The moving plate of a spring-applied brake in a servo motor. Springs push it against a friction disc; an electromagnet pulls it back.
- Magnet: ring poles facing the plate, the inner one from 56 to 68 mm, the outer from 84 to 106 mm across. The plate must carry the inner pole's flux over to the outer one.
- Travel: 0.2 mm along the axis.
- Six springs of 82 N, 8 mm across, press on a 95 mm circle at 0°, 60° and so on.
- Three fixed spacers, 7.35 mm across, stand on the same circle at 30°, 150° and 270°. They guide the plate and take its torque of 7.5 N m.
- Friction disc: track from 66 to 86 mm. A splined hub with 54 mm tips turns inside the plate.
- Damp air is possible. 10,000 a year.

Flux sets the thickness. The inner pole has 1170 mm² of section, and all its flux crosses the plate at 68 mm. At 4.8 mm thick the plate offers π × 68 × 4.8 = 1025 mm² there, nearly as much. Mild steel S235 carries flux well and can be blanked.

The outline repeats the poles, 106 mm outside and 56 mm inside, which also clears the turning hub by about 1 mm. Both faces are ground after blanking, because a travel of 0.2 mm leaves nothing for a bent plate.

Three reamed holes of 7.5 mm run on the spacers with 0.15 mm of play. Each takes only 7.5 / 0.0475 / 3 = 53 N, but the play lets the braked shaft rock by about 0.2°, which I accept so that the plate never jams. Nickel plating keeps rust off the rubbing face.

The part in CadQuery (millimetres):

```python
"""Brake armature. Three reamed holes slide on the spacers, which take the torque."""

import cadquery as cq

BRAKE_D = 106
BRAKE_PCD = 95
ARMATURE_T = 4.8
PLATE_BORE = 56
GUIDE_HOLE = 7.5
SPACER_TURN = 30

armature = (
    cq.Workplane("XY")
    .circle(BRAKE_D / 2)
    .circle(PLATE_BORE / 2)
    .extrude(ARMATURE_T)
    .cut(
        cq.Workplane("XY")
        .polarArray(BRAKE_PCD / 2, SPACER_TURN, 360, 3)
        .circle(GUIDE_HOLE / 2)
        .extrude(ARMATURE_T)
    )
)

result = armature
```
